- Job: cross-beam on which a robot's two rear casters swing, so that both stay on uneven ground.
- Caster plates: 80 mm fore and aft by 100 mm across, centred 110 mm either side of the middle. Each has four M8 holes at 60 x 80 mm.
- Pivot: a steel tube of 25 mm, running fore and aft, its axis 23 mm above the plates' top faces. It must be held solidly in this part.
- Swing: 5° each way, ended by 30 mm rubber buffers that come down on the part above each caster's centre.
- Room: 55 mm above the caster plates at the middle.
- Load: half of a 66 kg robot, doubled at a kerb, so 650 N at the pivot and 325 N at each caster.
- Wet and salty; 20 a year.

A flat plate would need to be thick to carry 325 N x 110 mm = 36 Nm at the middle. A channel with upright cheeks does it in 2.5 mm sheet. The cheeks are 18 mm high at the ends and rise to 44 mm round the pivot, where the bending is greatest.

Even with the 25.3 mm tube holes cut out and the tube's own help ignored, the top edge there sees about 25 MPa. S235 yields at 235 MPa.

The base is 96 mm wide and 330 mm long. That covers both caster plates and leaves a flat landing for each buffer between the bolts.

The tube passes through both cheeks and is welded outside each, 96 mm apart, which holds it square. I choose steel because it keeps its strength beside the weld, where hard-rolled aluminium sheet softens. The channel is laser-cut, folded, welded and then powder-coated, so the coat also covers the seams.

The model, in FreeCAD:

```python
"""Rocker. A channel that lies on the two casters."""

import FreeCAD as App
import Part
from FreeCAD import Vector

RIGHT, LEFT = -1, 1
SIDES = (RIGHT, LEFT)
CLEAR = {3: 3.4, 4: 4.5, 5: 5.5, 6: 6.6, 8: 9}  # clearance holes, ISO 273 medium
SWIVEL_Y = 110
CASTER_H = 155
CASTER_HOLES = (60, 80)
PIVOT_Z = 178
ROCKER_T = 2.5
ROCKER_HALF = 165
ROCKER_W = 96
BOSS_D = 25


def square_of(a, b=None, about=(0, 0)):
    return [(about[0] + i * a / 2, about[1] + j * (b or a) / 2) for i, j in ((-1, -1), (1, -1), (1, 1), (-1, 1))]


def both_ways(half):
    """Completes an outline that is symmetric in its first coordinate."""
    return half + [(-u, v) for u, v in reversed(half)]


def round_floor(block, z, radius):
    """Rounds the two long bottom edges of a block whose underside is at z."""
    edges = [e for e in block.Edges if abs(e.CenterOfMass.z - z) < 1e-4 and abs(e.CenterOfMass.y) < 1e-4]
    return block.makeFillet(radius, edges)


CASTER_BOLTS = [p for s in SIDES for p in square_of(*CASTER_HOLES, (0, s * SWIVEL_Y))]

x, pivot = ROCKER_W / 2, PIVOT_Z - CASTER_H
cheek = both_ways([(ROCKER_HALF, 0), (ROCKER_HALF, 18), (25, pivot + 21)])

# Folded sheet, with bends of inside radius ROCKER_T
outline = Part.makePolygon([Vector(-x, y, z) for y, z in cheek + cheek[:1]])
outside = Part.Face(outline).extrude(Vector(ROCKER_W, 0, 0))
outside = round_floor(outside, 0, 2 * ROCKER_T)
inside = Part.makeBox(ROCKER_W - 2 * ROCKER_T, 2 * ROCKER_HALF + 20, 100,
                      Vector(-x + ROCKER_T, -ROCKER_HALF - 10, ROCKER_T))
inside = round_floor(inside, ROCKER_T, ROCKER_T)
channel = outside.cut(inside)

holes = [Part.makeCylinder(CLEAR[8] / 2, 20, Vector(u, v, -10)) for u, v in CASTER_BOLTS]
holes.append(Part.makeCylinder((BOSS_D + 0.3) / 2, ROCKER_W + 20, Vector(-x - 10, 0, pivot), Vector(1, 0, 0)))

result = channel.cut(holes).removeSplitter()
Part.show(result)
```
